Users of a dispensing pump correct its dose by at least 1 ml each way by shifting the hand-held sleeve against the glass piston, at 0.93 mm per ml, and this piece joins the two. From the piston's top (height 0), the piston is 36.98 mm outside and 32.2 mm inside, with a round groove of 2 mm radius, 0.4 mm deep, at -9 mm; round it sits the sleeve's seat, with an M42 x 1 thread from -12 to -5.1 mm, then a smooth 44.4 mm bore in which a 41 x 2 O-ring must brake the setting, and a cover at 4 mm. The setting is turned with an 8 mm hexagon key and limited to 1.5 mm each way, the hand puts up to 30 N through the joint, and it is steamed at 121 °C; 8,000 a year.

Glass cannot well carry a fine thread, so a plastic collet grips the piston and carries the thread outside. One turn of the 1 mm pitch shifts the dose by 1 / 0.93 = 1.08 ml, and 1.5 mm gives 1.6 ml.

Twelve fingers, 12 mm long, snap into the piston's groove. Their roots strain by about 1.5 × 2 × 0.4 / 9² = 1.5%, which polypropylene bears. Once the seat is screwed over them, its thread surrounds the beads at every setting and they cannot spring out. The top plate passes the hand's push to the piston.

The O-ring lies in a 41 mm groove and is squeezed from 2 to 1.7 mm. The 43.8 mm collar under it meets the seat's thread after 1.5 mm. The other way the limit is the cover, 1.5 mm above the plate's top. It is prised off to reach the hexagon, so nothing stops the key that way; but past 1.5 mm the plate keeps the cover from snapping home, and the setting must be turned back until it does. The hexagon is 7.5 mm deep, in a boss that hangs inside the piston.

It is injection moulded. Slides form the O-ring's groove, and the fingers spring off the core.

The model, in CadQuery:

```python
"""Adjuster. A collet, with its origin on the piston's top. Its fingers snap into the piston's groove; then the seat's hub locks them."""

from math import cos, radians, tan
import cadquery as cq

DRAFT = 0.6  # degrees
SLOPE = tan(radians(DRAFT))
SEAT_TOP = 433
BORE = 37
PISTON_D = BORE - 0.02
PISTON_TOP = 429
WAIST_DOWN, WAIST_R, WAIST_DEEP = 9, 2, 0.4
ADJUSTER_D, ADJUSTER_GRIP, ADJUSTER_FLANGE_D, FINGERS, FINGER_GAP = 42, 12, 43.8, 12, 2
HEX_AF, HEX_BOSS_D, HEX_BOSS_H = 8, 13, 5
TRIM = 1.5  # calibration, each way
BRAKE_D = 41
BRAKE_GROOVE_W = 2.6
ADJUSTER_STOP = BRAKE_GROOVE_W + 1


def waist(top):
    """The ring that forms the round groove under the piston's top, and the adjuster's bead."""
    r, z = PISTON_D / 2 - WAIST_DEEP + WAIST_R, top - WAIST_DOWN
    return (
        cq.Workplane("XZ")
        .moveTo(r, z - WAIST_R)
        .threePointArc((r - WAIST_R, z), (r, z + WAIST_R))
        .close()
        .revolve(360, (0, 0), (0, 1))
    )


plate = SEAT_TOP - PISTON_TOP - TRIM

sleeve = (
    cq.Workplane("XZ")
    .polyline(
        [
            (PISTON_D / 2 + ADJUSTER_GRIP * SLOPE, -ADJUSTER_GRIP),
            (ADJUSTER_D / 2, -ADJUSTER_GRIP),
            (ADJUSTER_D / 2, -ADJUSTER_STOP),
            (ADJUSTER_FLANGE_D / 2, -ADJUSTER_STOP),
            (ADJUSTER_FLANGE_D / 2, -BRAKE_GROOVE_W),
            (BRAKE_D / 2, -BRAKE_GROOVE_W),
            (BRAKE_D / 2, 0),
            (PISTON_D / 2, 0),
        ]
    )
    .close()
    .revolve(360, (0, 0), (0, 1))
)

# the gaps between the fingers, widest at the open end
gaps = (
    cq.Workplane("XY", origin=(0, 0, -ADJUSTER_GRIP))
    .polarArray(ADJUSTER_D / 2, 180 / FINGERS, 360, FINGERS)
    .rect(ADJUSTER_D / 4, FINGER_GAP + 2 * ADJUSTER_GRIP * SLOPE)
    .extrude(ADJUSTER_GRIP, taper=DRAFT)
)

# the top plate, with the boss under it
cap = (
    cq.Workplane("XZ")
    .polyline(
        [
            (0, -HEX_BOSS_H),
            (HEX_BOSS_D / 2 - HEX_BOSS_H * SLOPE, -HEX_BOSS_H),
            (HEX_BOSS_D / 2, 0),
            (ADJUSTER_FLANGE_D / 2, 0),
            (ADJUSTER_FLANGE_D / 2, plate),
            (0, plate),
        ]
    )
    .close()
    .revolve(360, (0, 0), (0, 1))
)

hexagon = (
    cq.Workplane("XY", origin=(0, 0, plate))
    .workplane(invert=True)
    .polygon(6, (HEX_AF + 0.3) / cos(radians(30)))  # for an 8 mm hexagon key
    .extrude(plate + HEX_BOSS_H, taper=DRAFT)
)

result = sleeve.union(waist(0)).cut(gaps).union(cap).cut(hexagon)
```
